Copper coils must be kept off the steel at the rear half of a stepper motor's stator, and their links and the motor's leads need something to hold on to. Zero is the stack's end face: inward lie eight slots, 11.5 mm deep to the half-way line, between stems 3.6 mm wide and a yoke 18.9 mm from the axis, with a 26 mm bore; outward, a cap leaves an octagon 19.5 mm to its flats, closing in by 3 degrees to a floor at 6.9 mm. Each pole takes a coil 3.01 mm thick, 15.1 to 17.8 mm from the axis, wound on under tension, which reaches about 105 °C in service; four leads come in at the 180 degree side, through a grommet 8.2 mm wide that stands against the stack's end face and reaches in to 18.5 mm from the axis; they must withstand a 20 N pull, and are soldered in the slots at ±112.5 degrees. Yearly need: 500,000.

One PA6 moulding does all the jobs, since separate slot papers, end plates and posts would each need placing. Its liners are 0.65 mm thick and 11.4 mm long, with half a degree of draft, so they fill and release. Their cheeks come up to the coil at shoe and yoke, because an air space there would hold the heat in.

Over each pole a rounded saddle turns the wire without a sharp edge, and a tab keeps the coil out of the bore. Saddle and coil reach 3.66 mm, so the outer wall stands 3.8 mm high. It is 0.7 mm thick and stays clear of the cap.

Links between coils pull round three of the four posts of 1.5 mm. Two stouter posts, 1.6 mm and backed by the wall, take the cords that hold the leads; they end 0.25 mm short of the cap's floor, so a 0.5 mm cord can't slip off. The two slots with solder joints have no post. The wall is open for 8.6 mm on the lead side.

The part in CadQuery (millimetres):

```python
"""Rear insulator."""

import math
import cadquery as cq

SHEET = 0.5
STATOR_SHEETS = 46
STACK = STATOR_SHEETS * SHEET
BORE_D = 26
POLES = 8
OPENING = 1.63  # between two shoes, for the winding needle
STEM_W = 3.6
YOKE = 18.9  # from the axis to the slots' floor
SHOE_ROOT, SHOE_TIP = 14.6, 14.2  # the shoe's back: at the stem along the pole, and at the opening along the slot
REAR_H = 9
TROUGH_CORNER = 1.5
REAR_FLOOR = 2.1
LINER_T = 0.65  # on stems and pole ends: the thinnest wall that the mould fills
LINER_PLAY, LINER_DRAFT = 0.05, 0.5
LINER_L = STACK / 2 - 0.1  # the two halves all but meet
PLATE_T = LINER_T
WALL_IN, WALL_OUT, WALL_H = 18.35, 19.05, 3.8  # the wall stands higher than coils and links, and 0.3 clear of the cap's trough all round
TAB_IN, TAB_FOOT_W, TAB_TOP_W = 13.8, 10.6, 7
POST_D, POST_AT, POST_H = 1.5, 18.45, 5  # they stand free of the wall; the links lie in the groove of 0.55 behind them
TIE_POST_D, TIE_POST_AT = 1.6, 19.15  # the wall's corner backs them
TIE_POST_H = REAR_H - REAR_FLOOR - 0.25  # they end half a cord short of the cap's floor, so a tie can't come off
MOUTH_W = 1.9  # between the liners' lips
MOULD_DRAFT = 1  # degrees
WALL_GAP_W = 8.6  # where the leads pass the rear insulator's wall
WIRE_PITCH = 0.43
LAYERS, LAYER_TURNS = 7, 5  # neighbours leave the needle 1.4
COIL_AT = 16.5  # from the axis to a coil's middle
COIL_W, COIL_BUILD = (LAYER_TURNS + 1) * WIRE_PITCH, LAYERS * WIRE_PITCH
COIL_FROM, COIL_TO = COIL_AT - COIL_W / 2 - WIRE_PITCH / 4, COIL_AT + COIL_W / 2
COIL_PLAY = 0.06  # a side, for the liners' draft
COIL_IN_W = STEM_W + 2 * (LINER_PLAY + LINER_T + COIL_PLAY)
POLE_ANGLE = 360 / POLES
POLE_ANGLES = [k * POLE_ANGLE for k in range(POLES)]
SLOT_ANGLES = [(k + 0.5) * POLE_ANGLE for k in range(POLES)]
TIE_ANGLE = 180 - POLE_ANGLE / 2


def turned(point, degrees):
    """A point (x, y), turned about the axis."""
    c, s = math.cos(math.radians(degrees)), math.sin(math.radians(degrees))
    return (point[0] * c - point[1] * s, point[0] * s + point[1] * c)


def lean(height, degrees):
    return height * math.tan(math.radians(degrees))


def both_sides(half):
    """An outline that is symmetric about x, from its half on the -y side."""
    return half + [(x, -y) for x, y in reversed(half) if abs(y) > 1e-6]


def at_height(body, z):
    """The same chain, on a workplane at height z."""
    return body.copyWorkplane(cq.Workplane("XY", origin=(0, 0, z)))


def around(part, angles):
    """Copies of a part, turned about the axis."""
    return cq.Workplane("XY").newObject(
        [part.val().rotate((0, 0, 0), (0, 0, 1), angle) for angle in angles]
    )


def octagon(flat, corner=0):
    radius = flat / math.cos(math.pi / POLES)
    outline = cq.Sketch().regularPolygon(radius, POLES, POLE_ANGLE / 2)
    if corner:
        outline = outline.vertices().fillet(corner).reset()
    return outline


def wall_block(flat, corner, narrower):
    """A rounded octagon from the plate to the wall's top, where it is narrower all round."""
    foot = octagon(flat, corner).moved(cq.Location(cq.Vector(0, 0, PLATE_T)))
    top = octagon(flat - narrower, corner - narrower).moved(cq.Location(cq.Vector(0, 0, WALL_H)))
    return cq.Workplane("XY").placeSketch(foot, top).loft(ruled=True)


def slot_half(inset, mouth_w):
    """Half of a winding slot that lies along +x, inset from the steel: the shoe's back, the stem and the yoke."""
    root = cq.Vector(*turned((SHOE_ROOT, STEM_W / 2), -POLE_ANGLE / 2))
    tip = cq.Vector(SHOE_TIP, -OPENING / 2)
    way = (tip - root).normalized()
    on_shoe = root + cq.Vector(way.y, -way.x) * inset
    across = cq.Vector(*turned((0, 1), -POLE_ANGLE / 2))
    at_stem = on_shoe + way * ((STEM_W / 2 + inset - on_shoe.dot(across)) / way.dot(across))
    at_mouth = on_shoe + way * ((-mouth_w / 2 - on_shoe.y) / way.y)
    return [(at_mouth.x, at_mouth.y), (at_stem.x, at_stem.y),
            turned((YOKE - inset, STEM_W / 2 + inset), -POLE_ANGLE / 2),
            ((YOKE - inset) / math.cos(math.radians(POLE_ANGLE / 2)), 0)]


def slot_room(past=0):
    """The room that a liner leaves for the winding, along +x. It narrows toward the liner's tip.
    Its cheeks come up to the coil at shoe and yoke, so that heat finds nylon and not air on its way to the steel."""
    room = cq.Workplane("XY")
    for z in (WALL_H + past, -LINER_L - past):
        narrower, play = lean(-z, LINER_DRAFT), lean(LINER_L + z, LINER_DRAFT)
        inset, lip = LINER_PLAY + LINER_T + narrower, narrower - MOUTH_W / 2
        x0, x1, y0, y1 = COIL_FROM - play, COIL_TO + play, STEM_W / 2 + inset, COIL_IN_W / 2 + COIL_BUILD + narrower
        cheeks = [(x0, y0), (x1, y0), (x1, y1), (YOKE - inset, y1 + LINER_T / 2)]
        slant = math.radians(POLE_ANGLE / 2)
        half = [(BORE_D / 2 + narrower, lip), ((x0 + lip * math.sin(slant)) / math.cos(slant), lip),
                *(turned(point, -POLE_ANGLE / 2) for point in cheeks), ((YOKE - inset) / math.cos(slant), 0)]
        room = at_height(room, z).polyline(both_sides(half)).close()
    return room.loft(ruled=True)


def liner_block():
    block = cq.Workplane("XY")
    for z in (0, -LINER_L):
        half = slot_half(LINER_PLAY + lean(-z, LINER_DRAFT), OPENING / 2)
        block = at_height(block, z).polyline(both_sides(half)).close()
    return block.loft(ruled=True)


def pole_end():
    """What covers a pole's end: a rounded saddle for the wire, and a tab that keeps the coil out of the bore."""
    tab_at = COIL_FROM - lean(LINER_L, LINER_DRAFT) - LINER_PLAY
    side, flat = COIL_IN_W / 2, COIL_IN_W / 2 - PLATE_T
    mid = PLATE_T * math.sqrt(0.5)
    saddle = (
        cq.Workplane("YZ", origin=(SHOE_ROOT, 0, 0))
        .moveTo(-side, 0)
        .lineTo(side, 0)
        .threePointArc((flat + mid, mid), (flat, PLATE_T))
        .lineTo(-flat, PLATE_T)
        .threePointArc((-flat - mid, mid), (-side, 0))
        .close()
        .extrude(WALL_IN - SHOE_ROOT)
    )
    tab = cq.Workplane("XY")
    for z, width in ((0, TAB_FOOT_W), (WALL_H, TAB_TOP_W)):
        x1 = tab_at - lean(z, MOULD_DRAFT)
        x0 = x1 - (tab_at - BORE_D / 2 + 1)
        tab = (
            at_height(tab, z)
            .polyline([(x0, -width / 2), (x1, -width / 2), (x1, width / 2), (x0, width / 2)])
            .close()
        )
    bore = cq.Solid.makeCone(TAB_IN, TAB_IN + lean(WALL_H, MOULD_DRAFT), WALL_H)
    return saddle.union(tab.loft(ruled=True)).cut(cq.Workplane(obj=bore))


def post(at, diameter, height, backed_to):
    """A post over a slot that lies along +x. A rib in the slot's corner carries it, and joins it to the wall up to backed_to."""
    corner = WALL_IN / math.cos(math.radians(POLE_ANGLE / 2))
    pin = cq.Solid.makeCone(
        diameter / 2,
        diameter / 2 - lean(height - PLATE_T, LINER_DRAFT),
        height - PLATE_T,
        cq.Vector(at, 0, PLATE_T),
    )
    rib = cq.Workplane("XY")
    for z in (backed_to, -LINER_L):
        half = diameter / 2 + lean(PLATE_T - z, LINER_DRAFT) + LINER_PLAY
        rib = (
            at_height(rib, z)
            .moveTo(at, half)
            .threePointArc((at - half, 0), (at, -half))
            .lineTo(corner, -half)
            .lineTo(corner, half)
            .close()
        )
    return rib.loft(ruled=True).union(cq.Workplane(obj=pin))


# plate on the yoke
frame = (
    cq.Workplane("XY")
    .placeSketch(octagon(WALL_OUT, TROUGH_CORNER))
    .extrude(PLATE_T)
    .cut(cq.Workplane("XY").placeSketch(octagon(COIL_TO + LINER_PLAY)).extrude(PLATE_T))
)
frame = frame.union(around(liner_block(), SLOT_ANGLES))

# wall round the coil ends
wall_lean = lean(WALL_H - PLATE_T, LINER_DRAFT)
wall = wall_block(WALL_OUT, TROUGH_CORNER, wall_lean).cut(
    wall_block(WALL_IN, TROUGH_CORNER - (WALL_OUT - WALL_IN), -wall_lean)
)
frame = frame.union(wall)

frame = frame.union(around(pole_end(), POLE_ANGLES))
frame = frame.cut(around(slot_room(past=1), SLOT_ANGLES))

# The slots that hold the joints have no posts.
frame = frame.union(around(post(TIE_POST_AT, TIE_POST_D, TIE_POST_H, WALL_H), (TIE_ANGLE, -TIE_ANGLE)))
frame = frame.union(around(post(POST_AT, POST_D, POST_H, PLATE_T), SLOT_ANGLES[:2] + SLOT_ANGLES[-2:]))

lead_gap = cq.Workplane("XY", origin=(-WALL_IN - WALL_OUT, 0, 0)).box(
    WALL_OUT, WALL_GAP_W, WALL_H, centered=(False, True, False)
)
result = frame.cut(lead_gap)
```
